Every drive unit has two short axles, 800 a year in all, each with a chain sprocket at its inner end and a wheel at the outer. Measured from the inner end, the sprocket (15 mm bore, 5 × 5 × 16 mm key) takes 0 to 20 mm, two 6004 bearings (20 mm bore, inner race 27 mm outside) sit at 33 to 45 and 55 to 67 mm with a spacer between, and the wheel's hub (20 mm bore, 6 × 6 × 18 mm key) takes 71 to 100 mm, clamped by a cap that enters its bore by 3 mm and is held by an M8 screw. The wheel carries 1,500 N at 80 mm, the chain pulls 657 N at 17.35 mm, and the peak torque is 20 N m; the axle goes into its bearings from the wheel side and must not shift endways.

One collar does two jobs: at 26 mm across and 4 mm wide, between 67 and 71 mm, it stops the outer bearing on one side and the wheel's hub on the other. It stays just under the 27 mm race. A circlip groove at 33 mm holds the inner bearing, so the axle can't move either way.

The bearing seats are 20 mm with a light press, and the stretch inboard of them is 19.9 mm so that it passes through the bearings freely. The wheel bends the axle most at the outer bearing: 1,500 × 19 = 28,500 N mm, or 36 MPa in 20 mm.

The outer end stops at 96.5 mm, half a millimetre short of the cap's pilot, so the M8 screw clamps the hub and not the axle. Its thread is 18 mm deep.

I choose C45 for the keys' pressure. The axle is turned from both ends, the key seats are milled, and the fitted seats are ground in one holding so that they run true. That holding is between 60° centres, which would stand on their tips in a 90° cone and bear on a bare edge in a square-mouthed M8 hole. So the inner end has a 60° centre hole with a 2 mm pilot and a 4.25 mm mouth, and the M8 hole a 60° countersink 10 mm across. The countersink takes less than 3 mm of the thread's 18.

CAD program (build123d, mm):

```python
"""Half axle."""

from build123d import *

PITCH = {4: 0.7, 5: 0.8, 6: 1, 8: 1.25}
LEAD = 0.5  # lead-in chamfer
WHEEL_W = 40
WHEEL_X = 120
HUB_FROM = 11
CAP_PILOT_L = 3
BOX_W = 200
SHEET = 3
INNER_X = BOX_W / 2 - SHEET
SPROCKET_X = 60
SPROCKET_L = 20
SHAFT_D = 15
AXLE_D = 20
BEARING_W = 12
HOUSING_L = 32
LIP_T = 2
SPACER_L, COLLAR_D, AXLE_TAP_L, AXLE_DRILL_L, PASSING_D = 10, 26, 18, 22, 19.9
CENTRE_D, CENTRE_L, CENTRE_MOUTH_D, TAP_MOUTH_D = 2, 4, 4.25, 10  # 60 degree seats for the grinding centres, one at each end
CONE = 3 ** 0.5 / 2  # depth of a 60 degree cone, in diameters
SLIDE_FIT = 0.01
BEARING_FIT = 0.01
OUTER_BEARING_X = INNER_X + HOUSING_L - LIP_T - BEARING_W
INNER_BEARING_X = OUTER_BEARING_X - SPACER_L - BEARING_W
AXLE_END_X = WHEEL_X + WHEEL_W - CAP_PILOT_L - 0.5
WHEEL_KEY = (6, 18, 3.5, 2.8, 143.5)
SPROCKET_KEY = (5, 16, 3, 2.3, SPROCKET_X + SPROCKET_L / 2)
AXLE_CLIP = (19, 1.3, 1.2, 2.6)


def rims(part, *where):
    """The circular edges of a round piece, each given as (diameter, z)."""
    return [e for e in part.edges().filter_by(GeomType.CIRCLE) for d, z in where
            if abs(2 * e.radius - d) < 1e-3 and (e.arc_center - Vector(0, 0, z)).length < 1e-3]


def half_section(*points):
    """A round piece's half section in the XZ plane, from (diameter, z) points."""
    with BuildSketch(Plane.XZ) as section:
        with BuildLine():
            Polyline([(d / 2, z) for d, z in points], close=True)
        make_face()
    return section.sketch


def key_seat(key, shaft_d, z):
    """The outline of a key's seat at z along a shaft, on its floor on the +x side."""
    width, length, depth = key[:3]
    with BuildSketch(Plane.YZ.offset(shaft_d / 2 - depth)) as seat:
        with Locations((0, z)):
            SlotOverall(length, width, rotation=90)
    return seat.sketch


def tapped_blind(d, thread_l, drill_l):
    """The half section of a blind tapped hole that runs down from z = 0."""
    core = d - PITCH[d]
    return half_section((0, 0), (d, 0), (d, -thread_l), (core, -thread_l), (core, -drill_l), (0, -drill_l - 0.3 * core))


# Origin at the inner end
def at(x):
    return x - SPROCKET_X

stub, free, seat, wheel = SHAFT_D - SLIDE_FIT, PASSING_D, AXLE_D + BEARING_FIT, AXLE_D - SLIDE_FIT
groove_d, groove_w = AXLE_CLIP[:2]
groove, collar, hub, end = at(INNER_BEARING_X), at(OUTER_BEARING_X + BEARING_W), at(WHEEL_X + HUB_FROM), at(AXLE_END_X)
blind = revolve(tapped_blind(8, AXLE_TAP_L, AXLE_DRILL_L))
with BuildPart() as axle:
    revolve(half_section(
        (0, CENTRE_L + 0.3 * CENTRE_D), (CENTRE_D, CENTRE_L), (CENTRE_D, CONE * (CENTRE_MOUTH_D - CENTRE_D)), (CENTRE_MOUTH_D, 0),
        (stub, 0), (stub, SPROCKET_L), (free, SPROCKET_L), (free, groove - groove_w), (groove_d, groove - groove_w),
        (groove_d, groove), (seat, groove), (seat, collar), (COLLAR_D, collar), (COLLAR_D, hub), (wheel, hub), (wheel, end),
        (TAP_MOUTH_D, end), (0, end - CONE * TAP_MOUTH_D)))
    chamfer(rims(axle, (stub, 0), (free, SPROCKET_L), (wheel, end)), LEAD)
    extrude(key_seat(SPROCKET_KEY, SHAFT_D, at(SPROCKET_KEY[4])), 5, mode=Mode.SUBTRACT)
    extrude(key_seat(WHEEL_KEY, AXLE_D, at(WHEEL_KEY[4])), 5, mode=Mode.SUBTRACT)
    with Locations((0, 0, end)):
        add(blind, mode=Mode.SUBTRACT)

result = axle.part
```
